A screw presenter stands beside a desktop robot, partly outside its base, and must keep its pick-up point in place. Design what it stands on; 200 a year.

Datum: midway between the left pair of support posts, x to the right, on the posts' tops.
- Four posts, 14 mm across, at x 0 and 70, y ±42, each with an M5 screw from above
- Presenter: 2.75 kg, foot 163 × 110 mm, from x −78 to 85
- A stop bar at each end of the presenter locates it: M4 screws from above at x −89 and 90, y ±48. The bars reach x −100 and 95 and are 120 mm wide
- A moving cable carrier runs past at x 97
- Someone may lean on the left end with 50 N

The left end hangs 103 mm beyond its posts, so the case to check is the hand on that end. It gives 50 × 103 = 5150 N mm, and the presenter's overhanging part adds about 500. Across the post holes 101 mm of an 8 mm plate remain: 5650/(101 × 64/6) = 5 MPa. The hand bends the end by about 0.1 mm.

The plate is 199 × 120 mm, milled from 6061-T6. It reaches just past both stop bars. On the right it ends at x 96, which leaves only 1 mm to the cable carrier, so that edge needs checking at assembly.

The M5 heads are sunk 5.5 mm because the presenter's foot covers them. The M4 threads for the stops go right through, and their screws use about 4 mm of them. The corners have a small 1.5 mm radius for the hands.

CAD program (CadQuery, mm):

```python
"""Shelf. Origin: the middle of its underside, 3.5 mm to the left of the brief's datum."""

import cadquery as cq


def grid(us, vs):
    return [(u, v) for u in us for v in vs]


def both(half, middle=0):
    return middle - half, middle + half


def shifted(points, du=0, dv=0):
    return [(u + du, v + dv) for u, v in points]


CLEARANCE = {3: 3.4, 4: 4.5, 5: 5.5, 6: 6.6, 8: 9}
COUNTERBORE = {3: 6.5, 4: 8, 5: 9.5, 6: 11}
SUNK = {3: 3.5, 4: 4.5, 5: 5.5, 6: 6.5}
PRESENTER_X = (-213, -50)
PRESENTER_Y = -1
SHELF_X = (-238, -39)
SHELF_W = 120
SHELF_T = 8
SHELF_POSTS = grid((-135, -65), both(42, PRESENTER_Y))
STOP_SCREW_Y = both(48)
LEFT_STOP, RIGHT_STOP = (22, 5), (10, 15)  # width, and the toes' reach along the presenter

STOP_SCREWS = grid((PRESENTER_X[0] - LEFT_STOP[0] / 2, PRESENTER_X[1] + RIGHT_STOP[0] / 2), STOP_SCREW_Y)

x = sum(SHELF_X) / 2
shelf = (
    cq.Workplane("XY")
    .box(SHELF_X[1] - SHELF_X[0], SHELF_W, SHELF_T, centered=(True, True, False))
    .edges("|Z")
    .fillet(1.5)
    .faces(">Z")
    .workplane(origin=(0, 0, 0))
    .pushPoints(shifted(SHELF_POSTS, -x, -PRESENTER_Y))
    .cboreHole(CLEARANCE[5], COUNTERBORE[5], SUNK[5])
    .faces(">Z")
    .workplane(origin=(0, 0, 0))
    .pushPoints(shifted(STOP_SCREWS, -x))
    .hole(4)  # The thread at its major diameter
)

result = shelf
```
